Please design the body of a coolant manifold, 5,000 a year. It splits 4.5 l/min into six equal streams at 2 bar, tested at 3: inhibited glycol and water, 70 °C.

Datum is the body's centre, x lengthwise, z up. G1/4 fittings seat at y = +9.8 mm, x = ±15, ±45 and ±75, and one at y = -9.8, x = 0. Plugs with the same stub close the ends, seating at x = ±97.5. Stubs are threaded from 2 to 7 mm below the seat. Collars are 16.8 mm across, and their O-rings seal on a 14.5 mm circle. Tightening to 3 N m pulls 1.1 kN.

A cover plate lies at z = -10, with M3 screws at x = ±60, y = ±6 that enter 4.5 mm. Stay under 25 mm high and 180 g. With the plugs out, a brush must pass from end to end.

The seats and the cover plate nearly fix a 20 mm square bar, 195 mm long. In brass it would weigh about 660 g before drilling, so I use aluminium 6063-T6, anodised against the coolant. A hollow extrusion saves drilling 195 mm deep, and the bore is reamed to 9 mm at the end. Half the flow then runs at 0.59 m/s, or 0.68 m/s where the stubs stand 1.7 mm into the bore, slow enough to feed the branches evenly.

The gallery leaves 5.3 mm under a side seat, so at the thinnest place 2.5 turns of thread engage. That carries 1.1 kN at about 18 MPa.

The 2 mm edge radii leave a flat only 16 mm wide. A spot face 0.2 mm deep widens it to 17.7 mm, so the whole collar seats. Countersinks of 13.4 mm start the threads below the seat and stay inside the sealing circle.

The M3 holes are blind, tapped 5.5 mm deep, and clear the gallery by 1.4 mm.

The part in FreeCAD (millimetres):

```python
"""Body."""

import FreeCAD as App
import Part
from FreeCAD import Vector
from math import radians, tan

LENGTH = 195
SIDE = 20
EDGE_R = 2
BRANCHES = 6
BRANCH_PITCH = 30
GALLERY_D = 9  # leaves a 5.5 mm wall for the side threads and the fixing holes
DRILL_ANGLE = 118  # point of the blind holes
FIXING_SPANS = (120, 12)  # along and across the bar
FIXING_D = 3
FIXING_PITCH = 0.5
FIXING_TAP_DEPTH = 5.5  # for screws that enter 4.5
FIXING_CORE_D = FIXING_D - FIXING_PITCH
FIXING_CORE_DEPTH = 6.5
THREAD_D = 13.157
ENTRY_D = 13.4  # countersink, wider than the tap so that the thread starts below the seat
CORE_D = 11.8  # tap drill
CORE_DEPTH = 12.5
TAP_DEPTH = 10
SPOT_D = 18.5  # seat of a side port; it runs out into the rounded edges
SPOT_DEPTH = 0.2
BRANCH_X = [(i - (BRANCHES - 1) / 2) * BRANCH_PITCH for i in range(BRANCHES)]
SEAT_Y = SIDE / 2 - SPOT_DEPTH
# Ports: origin and direction into the bar
BRANCH_PORTS = [(Vector(x, SEAT_Y, 0), Vector(0, -1, 0)) for x in BRANCH_X]
MAIN_PORT = (Vector(0, -SEAT_Y, 0), Vector(0, 1, 0))
SIDE_PORTS = BRANCH_PORTS + [MAIN_PORT]
END_PORTS = [(Vector(-LENGTH / 2, 0, 0), Vector(1, 0, 0)), (Vector(LENGTH / 2, 0, 0), Vector(-1, 0, 0))]
FIXINGS = [
    Vector(x * FIXING_SPANS[0] / 2, y * FIXING_SPANS[1] / 2, -SIDE / 2) for x in (-1, 1) for y in (-1, 1)
]


def point_length(drill_d):
    return drill_d / 2 / tan(radians(DRILL_ANGLE / 2))


def drill(d, depth, origin, down):
    """Blind hole with a drill point, down from the origin."""
    hole = Part.makeCylinder(d / 2, depth, origin, down)
    point = Part.makeCone(d / 2, 0, point_length(d), origin + down * depth, down)
    return hole.fuse(point)


def thread(origin, down):
    """Port thread with its 90 degree countersink, down from the origin."""
    hole = Part.makeCylinder(THREAD_D / 2, TAP_DEPTH, origin, down)
    entry = Part.makeCone(ENTRY_D / 2, 0, ENTRY_D / 2, origin, down)
    return hole.fuse(entry)


body = Part.makeBox(LENGTH, SIDE, SIDE, Vector(-LENGTH / 2, -SIDE / 2, -SIDE / 2))
body = body.makeFillet(EDGE_R, [e for e in body.Edges if e.Length > 2 * SIDE])
body = body.cut(Part.makeCylinder(GALLERY_D / 2, LENGTH, Vector(-LENGTH / 2, 0, 0), Vector(1, 0, 0)))

for seat, down in SIDE_PORTS:
    body = body.cut(Part.makeCylinder(SPOT_D / 2, SPOT_DEPTH, seat, down * -1))
    body = body.cut(thread(seat, down))
    body = body.cut(drill(CORE_D, CORE_DEPTH, seat, down))

for end, down in END_PORTS:
    body = body.cut(thread(end, down))
    body = body.cut(Part.makeCylinder(CORE_D / 2, CORE_DEPTH, end, down))

up = Vector(0, 0, 1)
for fixing in FIXINGS:
    body = body.cut(Part.makeCylinder(FIXING_D / 2, FIXING_TAP_DEPTH, fixing, up))
    body = body.cut(drill(FIXING_CORE_D, FIXING_CORE_DEPTH, fixing, up))

result = body.removeSplitter()
Part.show(result)
```
